For a crab-styled toy quadcopter we need accent trim: two fins on each flank, reaching out between the arms, and a grille that shows in the canopy's tail. Pieces should be few, since the line works by hand. 60,000 sets a year.

Datum: ground under the craft's centre, z up, nose −y.

- The trim lies on the canopy base, a flat top at z 50 that ends at x ±24.3.
- Canopy posts, 3.2 mm thick, come down on it to z 51 at (±13,4). Claws do the same at (±20,−9.3). All four take 1.4 mm screws from below.
- Each claw also has a 1.7 mm peg at (±19.8,−4.5).
- The canopy's tail opening widens from 9 mm at y −4 to 20 mm at y 25, and clears z 59.2.
- Rotor blades sweep above z 65.

Children will catch the fins on things.

Few pieces means one piece: four fins and the grille grow from a common plate. The plate is 1 mm thick, which fills the gap between the base at z 50 and the posts at z 51. Canopy and claws trap it there, so it needs no screws of its own. Holes let the four screws and the claws' two pegs through.

It is moulded in PP, because fins that get caught should bend and spring back. They reach out to x 60 and droop by 0.13 mm per mm outside the base. They are 2 and 3 mm high but hollow from below, with a skin of about 0.7 mm, which saves mass and avoids sink marks. A shallow panel is sunk into the top of each.

The grille is a closed hood with six raised bars, 1 mm wide at 2 mm pitch. It looks open but lets no dirt through. Dirt can still get in beside it, since the canopy base has a window 26 mm wide there and the hood is under 20 mm wide.

The bars stand 0.2 mm proud of the hood. At 0.4 mm the first would top out at z 59.17, only 0.03 mm under the canopy, so moulding scatter could make them touch. At 0.2 mm it tops out at z 58.97, which leaves 0.23 mm.

The model, in build123d:

```python
"""Fin plate. Four fins and the tail grille on one plate, which the canopy's posts and the claws trap."""

import math
from build123d import *

DRAFT = 0.7
FOOTING = 42
CLEAR = 1.6
PEG_HOLE = 2
BASE_HALF = 24.3
BASE_TOP = 50
PLATE_TOP = BASE_TOP + 1
FIN_SLOPE = 0.13
FIN_PANEL = 0.2
PP_SKIN = 0.72
CANOPY_POSTS = [(0, -20, BASE_TOP), (13, 4, PLATE_TOP), (-13, 4, PLATE_TOP)]
CLAW_SCREW, CLAW_PEG = (20, -9.3), (19.8, -4.5)
GRILLE_TOP, GRILLE_END, GRILLE_FIRST_BAR, GRILLE_PITCH = 59, 25, 13, 2
FINS = [([(22, -8.5, 0), (45, -22, 30), (61, -33, 1.4), (55.5, -12, 2.2), (39, -4.2, 20), (22, -2.4, 0)], 2),
        ([(22, 0.5, 0), (37, -1.3, 20), (55.5, -3.6, 3.2), (51, 6.3, 4), (22, 11.7, 0)], 3)]


def tan(degrees):
    return math.tan(math.radians(degrees))


def both_sides(half):
    """Closes the +x half of an outline, given from front to rear, with its mirror image."""
    return [*half, *((-x, y, *r) for x, y, *r in reversed(half))]


def either_side(points):
    return [(side * x, *rest) for x, *rest in points for side in (1, -1)]


def box_outline(x0, x1, y0, y1, radius=0):
    return [(x0, y0, radius), (x1, y0, radius), (x1, y1, radius), (x0, y1, radius)]


def bends(corners, closed):
    """For each corner: its point, the ways in and out, its radius and the angle turned to the left."""
    points = [Vector(c[0], c[1]) for c in corners]
    for i, p in enumerate(points):
        way_in = (p - points[i - 1] if closed or i else points[1] - p).normalized()
        way_out = (points[(i + 1) % len(points)] - p).normalized() if closed or i < len(points) - 1 else way_in
        yield p, way_in, way_out, corners[i][2] if len(corners[i]) > 2 else 0, math.atan2(way_in.cross(way_out).Z, way_in.dot(way_out))


def inset(corners, by, closed=True):
    """The same line moved to its left: inward, for an outline that runs anticlockwise."""
    moved = []
    for p, way_in, way_out, radius, turn in bends(corners, closed):
        q = p + Vector(0, 0, 1).cross(way_in + way_out).normalized() * (by / math.cos(turn / 2))
        moved.append((q.X, q.Y, radius and max(radius - math.copysign(1, turn) * by, 0.1)))
    return moved


def line(corners, closed=True):
    """Straight lines through corners (x, y), rounded where a radius follows."""
    edges, ends = [], []
    for p, way_in, way_out, radius, turn in bends(corners, closed):
        reach = radius * math.tan(abs(turn) / 2)
        ends.append((p - way_in * reach, p + way_out * reach, way_in))
    for i, (start, end, way) in enumerate(ends):
        if (end - start).length > 1e-6:
            edges.append(Edge.make_tangent_arc(start, way, end))
        if closed or i < len(ends) - 1:
            edges.append(Edge.make_line(end, ends[(i + 1) % len(ends)][0]))
    return Wire(edges)


def tapered(corners, z0, z1, draft=DRAFT, at=None):
    """A prism from z0 that narrows toward z1; it has the given outline at the height `at`, or at z0."""
    rate = tan(draft) * math.copysign(1, z1 - z0)
    return Solid.make_loft([Pos(0, 0, z) * line(inset(corners, rate * (z - (z0 if at is None else at)))) for z in (z0, z1)], ruled=True)


def pin(x, y, d, z0, z1):
    return Solid.make_cylinder(d / 2, abs(z1 - z0), Plane((x, y, min(z0, z1))))


def under(profile, half, plane=Plane.XZ, floor=-30):
    """All that lies under a side profile, to `half` on each side of its plane."""
    face = Face(line([*profile, (profile[-1][0], floor), (profile[0][0], floor)]))
    return Solid.extrude(plane.offset(-half) * face, plane.z_dir * 2 * half)


def drooping(slope, lift=0):
    """All that lies under the base's top and under a slope that falls away from each side of it."""
    side = [(BASE_HALF + 0.2, BASE_TOP + lift), (BASE_HALF + 70.2, BASE_TOP + lift - 70 * slope)]
    return under([*((-x, z) for x, z in reversed(side)), *side], 90)


def grille_outline():
    return both_sides([(4.2, -4, 0), (9.8, GRILLE_END + 1, 0)])


def grille_room(wall):
    with BuildPart() as body:
        add(tapered(inset(grille_outline(), wall), BASE_TOP - wall, GRILLE_TOP, 3, at=BASE_TOP))
        add(under([(-10, GRILLE_TOP - 0.1 - wall), (12, GRILLE_TOP - 0.1 - wall), (30, GRILLE_TOP - 2.5 - wall)], 15, Plane.YZ), mode=Mode.INTERSECT)
    return body.part


def fin(outline, thick, wall=0):
    """One fin with rounded edges and a sunk panel, less a wall."""
    with BuildPart() as blade:
        add(tapered(inset(outline, wall), FOOTING - wall, 55, 2, at=48))
        add(drooping(FIN_SLOPE, thick - (wall and wall + FIN_PANEL)), mode=Mode.INTERSECT)
        if not wall:
            fillet([e for f in blade.faces() if f.normal_at().Z > 0.9 for e in f.edges() if e.center().X > outline[0][0] + 0.5 and abs(e.center().X - BASE_HALF - 0.2) > 0.01], 0.8)
            add(tapered(inset(outline, 1.6), FOOTING, 55, 0) - drooping(FIN_SLOPE, thick - FIN_PANEL), mode=Mode.SUBTRACT)
    return blade.part


with BuildPart() as plate:
    for outline, thick in FINS:
        add(fin(outline, thick))
    add([fin(outline, thick, PP_SKIN) for outline, thick in FINS], mode=Mode.SUBTRACT)
    mirror(about=Plane.YZ)
    add(tapered(both_sides([(17.5, 0.5, 1), (17.5, -12, 1), (22.6, -12, 1), (22.6, 7, 0)]), BASE_TOP - 0.5, PLATE_TOP))
    add(grille_room(0))
    add([grille_room(PP_SKIN), drooping(FIN_SLOPE)], mode=Mode.SUBTRACT)
    # Bars of the grille, 0.2 proud so that the first clears the canopy
    for y in range(GRILLE_FIRST_BAR, GRILLE_END, GRILLE_PITCH):
        z = GRILLE_TOP - 0.1 - (y - 12) * 2.4 / 18
        add(tapered(box_outline(-3.6 - y / 6, 3.6 + y / 6, y - 0.5, y + 0.5), z - 0.4, z + 0.2, 8))
    add([pin(*p[:2], CLEAR, BASE_TOP - 1, PLATE_TOP + 0.1) for p in (*CANOPY_POSTS[1:], *either_side([CLAW_SCREW]))], mode=Mode.SUBTRACT)
    add([pin(*p, PEG_HOLE, BASE_TOP - 1, PLATE_TOP + 0.1) for p in either_side([CLAW_PEG])], mode=Mode.SUBTRACT)

result = plate.part
```
